Job: the fixed centre pole of a flat linear motor. A moving coil slides along it without touching, and the magnets' flux passes through it to both ends.

- Two steel end plates, 24 mm wide and 28 mm high, stand with their inner faces 80 mm apart. Each can take the core's end in a fitted pocket 2 mm deep
- An M3 countersunk screw comes through the centre of each end plate and reaches 6 mm into the core
- Magnet faces lie 9.5 mm to each side of the core's centre plane and are 26 mm high
- The coil with its former and air gaps needs 5 mm between core and magnet, on both sides
- Wire is wound on a former that follows the core's section, so sharp corners are unwelcome
- Flux toward each end: about 0.34 mWb
- Dry air, up to about 115 °C at the coil
- Quantity: 200 a year

The magnets leave 19 mm between them and the coil takes 10 mm of that, so the core is 9 mm thick. Its height is my choice. At 25 mm it nearly matches the 26 mm magnets and stays inside the 28 mm end plates.

With R3 on the long edges the section is 217 mm², and 0.34 mWb / 217 mm² = 1.6 T. Mild steel carries that. A core much lower than this would saturate. The R3 edges also give the wire a gentle turn round the former.

The length is 80 mm plus two pockets of 2 mm, so 84 mm. The pockets locate the ends and stop the core from turning, and one central M3 thread at each end, 7 mm deep, is enough to hold it.

It is milled lying down, with a corner-rounding cutter on the four long edges. The ends are drilled and tapped, and the piece is nickel plated.

The part in CadQuery (millimetres):

```python
"""Core, centred on the origin. It stands on end here: length along z, height along y, thickness along x."""

import cadquery as cq

PITCH = {2: 0.4, 2.5: 0.45, 3: 0.5, 4: 0.7, 5: 0.8, 8: 1}
MOTOR_L = 92
END_T = 6
CORE_W = 9
CORE_H = 25
CORE_R = 3
CORE_SEAT = 2
CORE_THREAD = 7
CORE_L = MOTOR_L - 2 * (END_T - CORE_SEAT)


def tapped_hole(places, m, depth):
    """A blind thread, with the tap drill two pitches deeper."""
    return places.cboreHole(m - PITCH[m], m, depth, depth + 2 * PITCH[m])


core = cq.Workplane("XY").box(CORE_W, CORE_H, CORE_L).edges("|Z").fillet(CORE_R)
for end in ("<Z", ">Z"):
    core = tapped_hole(core.faces(end).workplane(origin=(0, 0, 0)), 3, CORE_THREAD)

result = core
```
